Holds two cameras ahead of a rover's nose. Datum: the front face of the nose plate.

- Nose plate: 3 mm thick, with a 9.6 mm hole.
- Socket behind it: 9.7 mm bore, from 3 to 31 mm behind the datum. The boom is glued in.
- Camera bracket: 9.7 mm bore, 13 mm deep, its bottom 44 mm ahead of the datum. A level M3 screw crosses it 37 mm ahead, and has to stop it from turning or sliding off.
- Load: someone may lift the whole rover by its cameras, 42 N at 39 mm ahead of the datum.
- The cameras must not droop; keep it light.
- Outdoors. 50 a year.

From the bottom of the bracket to the end of the socket is 44 + 31 = 75 mm, and the boom fills all of it. This gives the glue its full 28 mm.

A 9.525 mm tube slips into all three bores, with 0.1 mm round it in the socket for the glue. With a 0.9 mm wall it weighs about 5 g. Lifting the rover bends it at the nose plate with 42 × 39 = 1640 N mm, and at a section modulus of 48 mm³ that is 34 MPa. In 7075-T6 there is plenty left for a collision, which is what a boom in front has to expect.

One 3.2 mm hole goes across, 7 mm from the front end, for the bracket's screw. It fixes the cameras' angle as well as their place, and lets the bracket come off when it breaks. The tube is sawn, drilled in a jig and anodised.

The part in build123d (millimetres):

```python
"""Boom. z = 0 is its front end, 44 mm ahead of the nose plate's front face, and z points aft.
BOOM_FROM, BOOM_TO and TILT_X are places along the rover, where that face lies at -135."""

from functools import cache
from build123d import *

CLEAR_M3 = 3.2
RAIL_D = 9.525
RAIL_WALL = 0.9
BOOM_FROM = -179
BOOM_TO = -104
TILT_X = -174
FOOT = (Align.CENTER, Align.CENTER, Align.MIN)
UP = (0, 0, 1)
OUT = (0, 1, 0)


def aim(point, way):
    """A place at the point, with its z along the way."""
    return Plane(origin=point, z_dir=way).location


def holes(points, way, d, depth, lead_in=0):
    """Plain holes in the part in hand, from the points along the way."""
    with Locations(*[aim(p, way) for p in points]):
        Cylinder(d / 2, depth, align=FOOT, mode=Mode.SUBTRACT)
        if lead_in:
            Cone(d / 2 + lead_in, d / 2, lead_in, align=FOOT, mode=Mode.SUBTRACT)


def tube(d, wall, length):
    with BuildPart() as part:
        Cylinder(d / 2, length, align=FOOT)
        holes([(0, 0, 0)], UP, d - 2 * wall, length)
    return part.part


BOOM_HOLE = TILT_X + 2 - BOOM_FROM


@cache
def make_boom():
    with BuildPart() as boom:
        add(tube(RAIL_D, RAIL_WALL, BOOM_TO - BOOM_FROM))
        holes([(0, -RAIL_D, BOOM_HOLE)], OUT, CLEAR_M3, 2 * RAIL_D)
    return boom.part


result = make_boom()
```
